Nine M10 socket screws of class 12.9, evenly spaced on a 96 mm circle, clamp a robot's cast aluminium upper arm to its shoulder reducer and must hold 1400 N m by friction alone. Their 16 mm heads, each pulling with about 44 kN, would bear on the flat floor of a 118 mm counterbore in the casting; design the piece that goes between heads and aluminium. The place is dry and closed by a cap, and 300 are needed a year.

Friction holds 9 × 44 kN × 0.1 × 0.048 m = 1900 N m, but only while the screws keep their full pull. Directly under a head the pressure is 44 kN / 106 mm² = 415 MPa, about twice what cast aluminium bears.

One ring under all nine heads spreads it. It is 4 mm thick, 116 mm outside and 76 inside, so it reaches 2 mm past each head on both sides and drops into the 118 mm counterbore with 1 mm to spare. With the load spreading at 45°, each screw presses on about 320 mm² of aluminium, at 137 MPa.

Plate of 450 HB does not sink under the heads. It is laser cut with nine 11 mm holes, so the hard steel needs no drilling, then tumbled and blackened.

The part in build123d (millimetres):

```python
"""J2 pressure ring."""

import math
from typing import NamedTuple
from build123d import *

LEAD_IN = 0.5
CLEAR = {3: 3.4, 4: 4.5, 5: 5.5, 6: 6.6, 8: 9, 10: 11, 12: 13.5}
CENTRE = [(0, 0)]


class Cycloid(NamedTuple):
    """A two-stage cycloidal reducer; lengths count from the seat of its case's flange."""
    od: float
    flange: float
    pilot: float
    pilot_length: float
    output: float
    output_length: float
    circle: float
    screws: int
    thread: int
    output_circle: float
    output_screws: int
    output_thread: int
    face_ring: float  # bore of the O-ring in the output's face, between the grease and the screws


J2_CYCLOID = Cycloid(189, 17, 160, 22, 140, 41, 178, 16, 6, 96, 9, 10, 74)  # frame size 80


class Seat(NamedTuple):
    """A stepped bore under a face. Steps: (diameter, depth), with True added for an H7 seat, which has a lead-in. Depth 0 only faces it."""
    face: Plane
    steps: list
    over: float = 7  # how far above the face the cut begins


class Flat(NamedTuple):
    """A milled face inside an outline of rounds."""
    face: Plane
    rounds: list
    over: float = 7


def polar(radius, angle, x=0, y=0):
    return x + radius * math.cos(math.radians(angle)), y + radius * math.sin(math.radians(angle))


def ring_of(diameter, count, start=0):
    return [polar(diameter / 2, start + 360 * k / count) for k in range(count)]


def turned(profile, plane=Plane.XY):
    """The solid that a closed profile of (radius, height) gives about the plane's normal."""
    points = [p for p, q in zip(profile, [*profile[1:], profile[0]]) if p != q]
    section = Face(Wire.make_polygon([plane.from_local_coords((r, 0, h)) for r, h in points]))
    return Solid.revolve(section, 360, Axis(plane.origin, plane.z_dir))


def tangents(rounds):
    """For each round (x, y, radius; negative for a hollow), the directions in which an outline meets and leaves it, anticlockwise."""
    leaves = []
    for (x0, y0, r0), (x1, y1, r1) in zip(rounds, [*rounds[1:], rounds[0]]):
        leaves.append(math.atan2(y1 - y0, x1 - x0) - math.acos((r0 - r1) / math.hypot(x1 - x0, y1 - y0)))
    return [(a, a + math.copysign((b - a) * math.copysign(1, r) % math.tau, r)) for a, b, (_, _, r) in zip([leaves[-1], *leaves], leaves, rounds)]


def outline(rounds, plane=Plane.XY, inset=0):
    """Arcs and their tangents, drawn round the rounds like a belt."""
    arcs = [[plane.from_local_coords((x + (r - inset) * math.cos(t), y + (r - inset) * math.sin(t))) for t in (a, (a + b) / 2, b)] for (x, y, r), (a, b) in zip(rounds, tangents(rounds))]
    return Wire([edge for arc, after in zip(arcs, [*arcs[1:], arcs[0]]) for edge in (Edge.make_three_point_arc(*arc), Edge.make_line(arc[2], after[0]))])


def prism(rounds, plane, low, high, inset=0):
    return Solid.extrude(Face(outline(rounds, plane.offset(low), inset)), plane.z_dir * (high - low))


def cutters(*features):
    """What the tools take away for these features."""
    solids = []
    for f in features:
        if isinstance(f, Flat):
            solids.append(prism(f.rounds, f.face, 0, f.over))
        elif isinstance(f, Seat):
            profile, top = [(0, f.over)], f.over
            for d, depth, *fit in f.steps:
                profile += [(d / 2 + LEAD_IN, top), (d / 2, top - LEAD_IN)] if fit else [(d / 2, top)]
                profile.append((d / 2, top := -depth))
            solids.append(turned([*profile, (0, top)], f.face))
        else:
            mouth = [(f.sink[0] / 2, f.over), (f.sink[0] / 2, -f.sink[1]), (f.d / 2, -f.sink[1])] if f.sink else [(f.d / 2, f.over)]
            core, end = round(f.d - f.pitch, 1) / 2, f.depth + (0 if f.through else 3 * f.pitch)
            foot = [(core, -f.depth), (core, -end)] if end > f.depth else []
            hole = turned([(0, f.over), *mouth, (f.d / 2, -f.depth), *foot, (0, -end)])
            solids += [f.face.location * Pos(x, y) * hole for x, y in f.at]
    return solids


PRESSURE_RING = 4


class Sheet(NamedTuple):
    """A flat, its bends (x, y of any point on the line, direction of the flange; all fold up 90 degrees) and the holes drilled after."""
    flat: Sketch
    thick: float
    bends: list = []
    drilled: list = []


K_FACTOR = 0.43


def bend_radius(thick):
    return 1.5 * thick


def allowance(thick):
    return math.pi / 2 * (bend_radius(thick) + K_FACTOR * thick)


def pierced(rounds, *holes, slots=()):
    """A flat inside an outline or a diameter, with holes (diameter, places) and M4 slots along x."""
    with BuildSketch() as flat:
        if isinstance(rounds, list):
            add(Face(outline(rounds)))
        else:
            Circle(rounds / 2)
        for d, places in holes:
            with Locations(*places):
                Circle(d / 2, mode=Mode.SUBTRACT)
        if slots:
            with Locations(*slots):
                SlotCenterToCenter(4, CLEAR[4], mode=Mode.SUBTRACT)
    return flat.sketch


def pressure_ring(unit):
    wide = HEADS[unit.output_thread][0] + 4
    return Sheet(pierced(unit.output_circle + wide, (unit.output_circle - wide, CENTRE), (CLEAR[unit.output_thread], ring_of(unit.output_circle, unit.output_screws))), PRESSURE_RING)


HEADS = {3: (5.5, 2.5), 4: (7, 3), 5: (8.5, 4), 6: (10, 5), 8: (13, 6), 10: (16, 8)}  # ISO 4762: across, key
sheet = pressure_ring(J2_CYCLOID)

t = sheet.thick
with BuildPart() as part:
    extrude(sheet.flat, amount=t, dir=(0, 0, 1))
    for x, y, heading in sheet.bends:
        way = Vector(1, 0).rotate(Axis.Z, heading)
        start, end = (Plane(Vector(x, y) + way * allowance(t) * k, z_dir=way) for k in (-0.5, 0.5))
        axis = Axis(start.origin + Vector(0, 0, t + bend_radius(t)), way.cross(Vector(0, 0, 1)))
        flange = part.part.split(end, Keep.TOP).translate(-way * allowance(t)).rotate(axis, 90)
        split(bisect_by=start, keep=Keep.BOTTOM)
        revolve(part.faces().filter_by(start).sort_by(Axis(start.origin, way))[-1], axis, 90)
        add(flange)
    for holes in sheet.drilled:
        add(cutters(holes), mode=Mode.SUBTRACT)

result = part.part
```
